- Frame section of a servo motor between the stator stack and the rear shield; it carries the power connector. 5,000 a year.
- Datum: the axis and the front joint face; x across, y up, z rearward, in mm.
- Front: the stack, a cross 126 across with arms 79 wide, has a centring seat of 108 bore, 2 deep. Rear: the shield has a seat of 112 bore, 2.2 deep, at most 35 behind the datum.
- Four M5 tie screws pass at (-31.5, 55.5), (-55.5, -31.5), (31.5, -55.5), (55.5, 31.5).
- A 5 mm spring pin enters 7 deep from each end at (-34, -57.5).
- Connector: foot 28 square, centred at x -10, z 16, seated 63.3 above the axis; four M3 screws on a 32 circle, outside its O-ring (20 bore, 1.5 cord). The leads pass inside the ring.
- The winding's end, 101.2 across, reaches 16.5 behind the datum.
- The earth lead's M4 ring lug needs a bare metal face inside.
- Splash and dust outside.

The connector's foot covers z 2 to 30, so I make the housing 30 mm long. At 5,000 a year I die-cast it in aluminium A380, with one core drawn to the rear. The room is 105 mm across at the rear and narrows by 2° a side to about 103 at the front, which still clears the winding.

Both joint faces are turned. Each has four short lips between the cross's arms, 1.8 mm high and 0.04 mm under their seats in diameter, so they centre without touching bottom.

The connector's pad is milled flat, with an 18 mm hole for the leads. Its M3 holes lie outside the O-ring, so a hole drilled through would leak. They are blind, and because the wall is thinner than their 7 mm, two beads run along under it to hold their ends.

The long screw and pin holes are cored from both ends before drilling. The earth lug gets its own boss with a milled 8.5 mm face.

CAD program (CadQuery, mm):

```python
"""Socket housing."""

import cadquery as cq
from math import cos, dist, radians, sin, sqrt, tan

HALF = 63
EAR = 39.5  # half the width of an arm
EAR_R = 4
HOLLOW_R = 10
HOUSING_L = 30
STOCK = 0.5  # on machined faces
DRAFT_OUT, DRAFT_IN = 1, 2
ROOM_TOP, ROOM_SIDE, ROOM_FILLET = 58.5, 33.5, 2.5  # an arm's inside
BOSS_REACH = 4.5  # the metal inboard of a screw
LEAD_IN = 0.5
SEAM = 0.5  # the broken edge of a casting beside its joint
REGISTER_D, REAR_REGISTER_D, REGISTER_H = 108, 112, 1.8
REGISTER_PLAY = 0.04
SCREW_SIDE, SCREW_OUT = 31.5, 55.5
TIE_SPOTS = [(-SCREW_SIDE, SCREW_OUT), (-SCREW_OUT, -SCREW_SIDE), (SCREW_SIDE, -SCREW_OUT), (SCREW_OUT, SCREW_SIDE)]
DOWEL_SPOT, GUSSET = (-34, -57.5), 7.5  # in a gusset of its corner
DOWEL_D = 5
CLEAR = {3: 3.4, 4: 4.5, 5: 5.5}
HOLE_CHAMFER = 0.3
EARTH_TAP = (4, 8, 3.3, 8)  # through
FOOT_TAP = (3, 6.2, 2.5, 7)  # blind, because they lie outside the O-ring
HOUSING_ROOM_R = 52.5
EARTH_SPOT = (27, 52.5)
EARTH_BOSS_R = 5.5
EARTH_SEAT = 8
EARTH_FACE_D = 8.5  # milled bright and kept free of resin
BAND_L, BAND_STEP = 2.5, 0.2  # the narrow band at the front
PAD_TOP, PAD_W = 63.3, 30
POWER_SPOT = (-10, 16)
POWER_HOLE_D = 18
POWER_HOLE_FLOOR = 53
FOOT_BOSS_R, FOOT_BOSS_AT = 2.9, 57.7  # under the foot's screws
FOOT_W = 28
FOOT_CIRCLE = 32


def polar(r, angle):
    return r * cos(radians(angle)), r * sin(radians(angle))


def ring_of(diameter, count, start=0):
    return [polar(diameter / 2, start + 360 * i / count) for i in range(count)]


def lean(depth, angle=DRAFT_IN):
    return depth * tan(radians(angle))


FOOT_SPOTS = ring_of(FOOT_CIRCLE, 4, 45)


def quarter_turns(point, count):
    x, y = point
    for _ in range(count):
        x, y = -y, x
    return x, y


def rounded(outline, corners, radius):
    """An outline with some of its corners rounded."""
    vertices = [v for v in outline.Vertices() if any(dist((v.X, v.Y), corner) < 0.01 for corner in corners)]
    return outline.fillet2D(radius, vertices)


def drafted(start, end):
    """A drafted solid between two outlines."""
    return cq.Workplane(obj=cq.Solid.makeLoft([start, end], True))


def revolved(points):
    """A solid of revolution about the axis, from (radius, z)."""
    return cq.Workplane("XZ").polyline(points).close().revolve(360, (0, 0, 0), (0, 1, 0))


def placed(tool, spots, plane="XY"):
    shape = tool.val()
    return cq.Workplane(plane).pushPoints(spots).eachpoint(lambda loc: shape.moved(loc), True)


def cross(z, inset=0):
    """The body's outline."""
    half, ear = HALF - inset, EAR - inset
    points, ends, hollows = [], [], []
    for turn in range(4):
        arm = [quarter_turns(point, turn) for point in [(half, -ear), (half, ear), (ear, ear)]]
        points += arm
        ends += arm[:2]
        hollows += arm[2:]
    outline = cq.Wire.makePolygon([cq.Vector(x, y, z) for x, y in points], close=True)
    return rounded(rounded(outline, ends, EAR_R - inset), hollows, HOLLOW_R + inset)


def room(z, inset=0):
    """The casting's inside: a circle and four arms, which give way to the bosses in the corners."""
    radius, wall, top = HOUSING_ROOM_R - inset, ROOM_SIDE - inset, ROOM_TOP - inset
    side, out = SCREW_SIDE - BOSS_REACH - inset, SCREW_OUT - BOSS_REACH - inset
    gusset = GUSSET - inset * (2 - sqrt(2))
    root = sqrt(radius**2 - wall**2)  # where an arm leaves the circle

    corners, hollows = [], []
    outline = cq.Workplane("XY", origin=(0, 0, z)).moveTo(wall, root)
    for turn in range(4):
        if turn == 2:
            flank = [(wall, top - gusset), (wall - gusset, top)]
        else:
            flank = [(wall, top)]
        for point in [*flank, (-side, top), (-side, out), (-wall, out), (-wall, root)]:
            outline = outline.lineTo(*quarter_turns(point, turn))
        outline = outline.threePointArc(polar(radius, 135 + 90 * turn), quarter_turns((wall, root), turn + 1))
        corners += [quarter_turns(point, turn) for point in [*flank, (-side, top), (-wall, out)]]
        hollows += [quarter_turns(point, turn) for point in [(wall, root), (-side, out), (-wall, root)]]
    outline = outline.close().val()
    return rounded(rounded(outline, corners, ROOM_FILLET - inset), hollows, ROOM_FILLET + inset)


def register(z, inner, diameter, height):
    """Four centring lips between the arms, as cast."""
    inner, outer, half_angle, taper = inner + 0.2, diameter / 2 + STOCK + 0.2, 4, 5
    inset = lean(abs(height), taper)
    ring = revolved([(inner, z), (outer, z), (outer - inset, z + height), (inner + inset, z + height)])
    wedges = cq.Workplane("XY", origin=(0, 0, z))
    for angle in (45, 135, 225, 315):
        wedges = wedges.polyline(
            [
                polar(inner / 2, angle - half_angle),
                polar(2 * outer, angle - half_angle),
                polar(2 * outer, angle + half_angle),
                polar(inner / 2, angle + half_angle),
            ]
        ).close()
    return ring.intersect(wedges.extrude(height, taper=taper))


def drilled(size, depth, drill, drilled_depth):
    """A tapped hole below z = 0, with its chamfer and the drill's point."""
    points = [(0, 0), (size / 2 + HOLE_CHAMFER, 0), (size / 2, -HOLE_CHAMFER), (size / 2, -depth), (drill / 2, -depth)]
    if drilled_depth > depth:
        points.append((drill / 2, -drilled_depth))
    return revolved([*points, (0, -drilled_depth - lean(drill / 2, 20))])


def faced(z, way, diameter):
    """What the lathe takes off a joint face and round its centring lips; way is +1 if the face looks to the rear."""
    r, top = (diameter - REGISTER_PLAY) / 2, z + way * REGISTER_H
    return revolved([(r - LEAD_IN, top), (r, top - way * LEAD_IN), (r, z), (80, z), (80, top)])


def cast_socket_housing():
    end = HOUSING_L + STOCK
    inset = lean(end - BAND_L, DRAFT_OUT)
    body = drafted(cross(end), cross(BAND_L, inset))
    inset += BAND_STEP
    band = drafted(cross(BAND_L, inset), cross(-STOCK, inset + lean(BAND_L + STOCK, DRAFT_OUT)))
    band = band.faces("<Z").edges().chamfer(STOCK + SEAM)

    # The socket's pad at the parting line, as cast
    pad = (
        cq.Workplane("XY", origin=(POWER_SPOT[0], PAD_TOP + 2 * STOCK - 0.1 - 3.5 / 2, end))
        .rect(PAD_W, 3.5)
        .extrude(POWER_SPOT[1] - FOOT_W / 2 - 0.5 - end, taper=DRAFT_OUT)
    )
    core = drafted(room(end), room(-STOCK, lean(end + STOCK)))

    # Two beads under the pad, in which the foot's screw holes end
    bead = revolved([(0, end), (FOOT_BOSS_R, end), (FOOT_BOSS_R + lean(end + STOCK, DRAFT_OUT), -STOCK), (0, -STOCK)])
    beads = placed(bead, [(POWER_SPOT[0] + x, FOOT_BOSS_AT) for x, _ in FOOT_SPOTS[:2]])

    earth_boss = (
        cq.Workplane("XY", origin=(EARTH_SPOT[0] - EARTH_BOSS_R + 14.5 / 2, EARTH_SPOT[1] - EARTH_BOSS_R + 13 / 2, -STOCK))
        .placeSketch(cq.Sketch().rect(14.5, 13).vertices().fillet(3))
        .extrude(EARTH_SEAT, taper=2 * DRAFT_IN)
    )
    earth_face = (
        cq.Workplane("XY", origin=(*EARTH_SPOT, EARTH_SEAT - STOCK))
        .circle(EARTH_FACE_D / 2)
        .extrude(STOCK, taper=2 * DRAFT_IN)
    )
    return (
        body.union(band)
        .union(pad)
        .cut(core)
        .union(beads)
        .union(register(-STOCK, HOUSING_ROOM_R - lean(end + STOCK), REGISTER_D, STOCK - REGISTER_H))
        .union(register(end, HOUSING_ROOM_R, REAR_REGISTER_D, REGISTER_H - STOCK))
        .union(earth_boss)
        .union(earth_face)
    )


housing = cast_socket_housing()
housing = housing.cut(faced(0, -1, REGISTER_D)).cut(faced(HOUSING_L, 1, REAR_REGISTER_D))

# Screw and dowel holes
housing = housing.cut(cq.Workplane("XY").pushPoints(TIE_SPOTS).circle(CLEAR[5] / 2).extrude(HOUSING_L))
dowel_hole = revolved(
    [
        (0, 0),
        (DOWEL_D / 2 + HOLE_CHAMFER, 0),
        (DOWEL_D / 2, HOLE_CHAMFER),
        (DOWEL_D / 2, HOUSING_L - HOLE_CHAMFER),
        (DOWEL_D / 2 + HOLE_CHAMFER, HOUSING_L),
        (0, HOUSING_L),
    ]
)
housing = housing.cut(placed(dowel_hole, [DOWEL_SPOT]))
housing = housing.cut(drilled(*EARTH_TAP).translate((*EARTH_SPOT, EARTH_SEAT)))

# The socket's pad
pad_plane = cq.Plane(origin=(POWER_SPOT[0], PAD_TOP, POWER_SPOT[1]), xDir=(1, 0, 0), normal=(0, 1, 0))
power_hole = revolved(
    [
        (0, 0),
        (POWER_HOLE_D / 2 + LEAD_IN, 0),
        (POWER_HOLE_D / 2, -LEAD_IN),
        (POWER_HOLE_D / 2, POWER_HOLE_FLOOR - PAD_TOP),
        (0, POWER_HOLE_FLOOR - PAD_TOP),
    ]
)
housing = (
    housing.cut(cq.Workplane(pad_plane).rect(2 * PAD_W, 2 * PAD_W).extrude(2))
    .cut(placed(power_hole, [(0, 0)], pad_plane))
    .cut(placed(drilled(*FOOT_TAP), FOOT_SPOTS, pad_plane))
)

result = housing
```
